Each of four steel lifting bands ends at a small block on the robot's gripping frame; that makes 2,000 a year.

Let the band's plane be y = 0 and the block's foot z = 0. The band ends in a stainless tab, 32 mm wide and 0.5 mm thick. Metal clamp plates, 34 x 16 mm, hold it with two M4 screws at x = ±11, z = 27, one plate on the tab and one behind the block. The tab has upright slots so that fitters can level the frame.

From below come two M5 screws at x = ±8, y = 7, which reach 12.5 mm up. The foot rests on the 8 mm sleeves round them.

The band pulls up with 103 N in work and 500 N in a snatch. It also carries 27 V, which must not reach the M5 screws.

The block is both a load path and an insulator. Acetal does both, and sawn flat bar with drilled holes needs no tooling.

It measures 32 x 14 x 35 mm: as wide as the tab, and high enough to back the whole clamp. Two 4.5 mm holes pass straight through at z = 27. The clamp screws pull plate against plate across 14 mm of acetal, so the band is gripped without any thread in plastic on the live side.

The M5 threads in the foot are 16 mm deep, longer than the screws reach. The band pulls 7 mm beside them, so in a snatch each may take about 700 N: 3.5 MPa of shear over 12.5 mm of thread. Slid fully down on its slots, the 16 mm high tab reaches to z = 16. Even then the screw tips stay more than 5 mm from any live metal, ample for 27 V.

Both threads lie in the middle of the 14 mm thickness, which leaves the most material round them.

The part in build123d (millimetres):

```python
"""Band anchor. Insulates the band's end from the gripping frame; the band lies on y = 0."""

from typing import NamedTuple
from build123d import *

ANCHOR = (32, 14, 35)
ANCHOR_PITCH = 16
CLAMP_PITCH = 22
CLAMP_Z = 27
X = Vector(1, 0, 0)
Z = Vector(0, 0, 1)
BOTH = (-1, 1)
PITCH = {3: 0.5, 4: 0.7, 5: 0.8, 6: 1.0}
CLEARANCE = {3: 3.4, 4: 4.5, 5: 5.5, 6: 6.6}
DRILL_POINT = 0.3  # of the diameter, 118 degrees


def facing(at, way, up=Z):
    """A place whose z points along way, with its y upward where that can be."""
    across = Vector(up).cross(Vector(way))
    return Plane(Vector(at), x_dir=across if across.length > 1e-6 else X, z_dir=Vector(way)).location


def block(xs, ys, zs, mode=Mode.ADD):
    with Locations((sum(xs) / 2, sum(ys) / 2, sum(zs) / 2)):
        Box(*(abs(b - a) for a, b in (xs, ys, zs)), mode=mode)


def across(size, less=0.0, about=0.0):
    return about - size / 2 + less, about + size / 2 - less


class Bore(NamedTuple):
    """A hole. kind: plain, tap, ream, or bore (with a flat floor); sink: a countersink's diameter; counterbore: diameter and depth."""
    at: tuple
    along: tuple
    d: float
    depth: float
    kind: str = "plain"
    through: bool = True
    sink: float = 0
    counterbore: tuple = ()
    fine: float = 0

    @property
    def pitch(self):
        return self.fine or PITCH[self.d]

    @property
    def core(self):
        if self.kind == "tap":
            return round(self.d - self.pitch, 1)
        return self.d if self.kind == "plain" else round(self.d - (0.2 if self.d <= 13 else 0.5), 1)

    @property
    def core_depth(self):
        return self.depth + (3 * self.pitch if self.kind == "tap" and not self.through else 0)

    def solid(self):
        r = self.d / 2
        mouth = [(r, -0.5)]
        if self.sink:
            mouth = [(self.sink / 2, -0.5), (self.sink / 2, 0), (r, self.sink / 2 - r)]
        if self.counterbore:
            mouth = [(self.counterbore[0] / 2, -0.5), (self.counterbore[0] / 2, self.counterbore[1]), (r, self.counterbore[1])]
        end = [(r, self.depth + 0.5), (0, self.depth + 0.5)]
        if self.kind == "bore":
            end = [(r, self.depth), (0, self.depth)]
        elif not self.through:
            pilot = [(self.core / 2, self.depth), (self.core / 2, self.core_depth)] if self.kind == "tap" else []
            end = [(r, self.depth), *pilot, (0, self.core_depth + DRILL_POINT * self.core)]
        section = Face(Wire.make_polygon([(u, 0, v) for u, v in ((0, -0.5), *mouth, *end)]))
        return Solid.revolve(section, 360, Axis.Z).moved(facing(self.at, self.along))


def bores(points, z, d, depth, along=-Z, **how):
    return [Bore((x, y, z), tuple(along), d, depth, **how) for x, y in points]


def drill(holes):
    add([hole.solid() for hole in holes], mode=Mode.SUBTRACT)


ANCHOR_FEET = [(s * ANCHOR_PITCH / 2, ANCHOR[1] / 2) for s in BOTH]
CLAMP_SCREWS = [(s * CLAMP_PITCH / 2, 0) for s in BOTH]
ANCHOR_HOLES = [*bores(ANCHOR_FEET, 0, 5, 16, Z, kind="tap", through=False), *[Bore((x, 0, CLAMP_Z), (0, 1, 0), CLEARANCE[4], ANCHOR[1]) for x, _ in CLAMP_SCREWS]]

with BuildPart() as part:
    block(across(ANCHOR[0]), (0, ANCHOR[1]), (0, ANCHOR[2]))
    drill(ANCHOR_HOLES)

result = part.part
```
